- Needed: 168 a year, two for each of a machine's seven bearing uprights, one on either side.
- Job: ties the upright's two posts together and helps to carry the pad on which two shaft bearings stand.
- Datum: the top of the base frame, midway between the posts; y across the machine, z up.
- Posts: 80 deep in y, centred at y ±260, z 0 to 342, with flush side faces 140 apart. Their corners have a radius of 10, so the side faces are flat only out to y ±290.
- Pad: 140 wide, y ±300, z 342 to 365, flush with the posts' sides. Its top is milled after welding.
- Bearings: centred at y ±165, each pressing down with up to 10 kN.
- Side channels 100 high butt against the outside at z 175 and reach out to y ±284. They are welded on.

The bearings stand 55 mm inside the posts' inner edges, so the pad alone would bend between the posts. A plate on edge at each side stops that: two webs 357 deep and 5 thick have a section modulus of 2 × 5 × 357² / 6 = 212,000 mm³, against 12,300 mm³ for the 23 mm pad.

The web is a plain rectangle, laser-cut from S235 plate, 580 × 357 × 5 mm. Its width lies between two limits. It must pass y 284 so that the channels land on it, and go no further than y 290, where the posts' rounded corners begin, or a gap would open behind its edge. At 290 it does both. The fillet weld there runs onto the corner, which falls away by only 0.8 mm over a 4 mm leg.

It starts on the base frame and laps 15 mm up the pad's side. That gives a weld to the pad and stays 8 mm below its top, clear of the milling cutter. No holes or bends are needed.

The part in CadQuery (millimetres):

```python
"""Upright web, drawn flat about its own middle: x runs across the machine (the brief's y), y is its height (the brief's z, less 178.5) and z its thickness."""

import cadquery as cq

UPRIGHT = (140, 80, 5)
DECK_Z = 250
PAD_TOP = 615
PLATE_T, WEB_W = 5, 580
PAD = (UPRIGHT[0], 600, 23)
WEB_LAP = 15
UPRIGHT_H = PAD_TOP - PAD[2] - DECK_Z


result = cq.Workplane("XY").rect(WEB_W, UPRIGHT_H + WEB_LAP).extrude(PLATE_T)
```
